We need the middle cross member of a welded chassis for a tracked outdoor robot; 20 a year. It joins two side rails, 40 mm high, whose inner faces are 460 mm apart, and it keeps them from rolling inward under the tracks. A 2 mm steel tray is welded against the rails' undersides, and this member rests on it. It must not rise above the rails. Taken alone, it could see 194 N m of bending at its middle. The chassis has its seams welded tight, is then powder-coated in an oven, and works in rain and mud.

The member has to reach both rails and lie flat on the tray, so a square tube sawn to 460 mm does the job. At 40 × 40 mm it matches the rails' height, and both ends can be welded along the top and sides, while the tray closes the underside. I use S235, because it joins steel rails and keeps its strength beside the welds.

A 2 mm wall gives a section modulus of about 3,540 mm³. The 194 N m then makes 55 MPa, and about 60 MPa at the middle, where a hole takes a little of the top wall. That is about a quarter of the yield strength.

The hole is a 5 mm vent. With both ends welded shut, the air inside would otherwise blow through the last bit of weld, and expand again in the coating oven. It goes through the top wall only, since the tray covers the bottom one. Left open, it would let in water that can't run out and rusts the inside, which the powder doesn't reach. So once the chassis is coated and the tube is dry inside, I have the vent filled flush with polyurethane sealant; a plug's head would rise above the rails.

CAD program (FreeCAD, mm):

```python
"""Middle cross tube."""

import FreeCAD as App
import Part
from FreeCAD import Vector

TRACK_X = 305  # middle of each belt
SPAN = 62
PLATE_T = 4
PLATE_X = TRACK_X - SPAN / 2 - PLATE_T  # face that bolts to the chassis
TUBE = 40
TUBE_WALL = 2
RAIL_X = PLATE_X - TUBE / 2


def oblong(x, size, r, length):
    """A square bar along +x from x, its long edges rounded."""
    bar = Part.makeBox(length, size, size, Vector(x, -size / 2, -size / 2))
    return bar.makeFillet(r, [e for e in bar.Edges if e.BoundBox.XLength > length / 2])


def box_tube(x, size, wall, length):
    outer = oblong(x, size, 1.5 * wall, length)
    inner = oblong(x, size - 2 * wall, 0.5 * wall, length)
    return outer.cut(inner)


def cross_tube():
    return box_tube(TUBE / 2 - RAIL_X, TUBE, TUBE_WALL, 2 * RAIL_X - TUBE)


tube = cross_tube()
vent = Part.makeCylinder(5 / 2, TUBE)  # vent; filled flush with sealant after coating

result = tube.cut(vent)
Part.show(result)
```
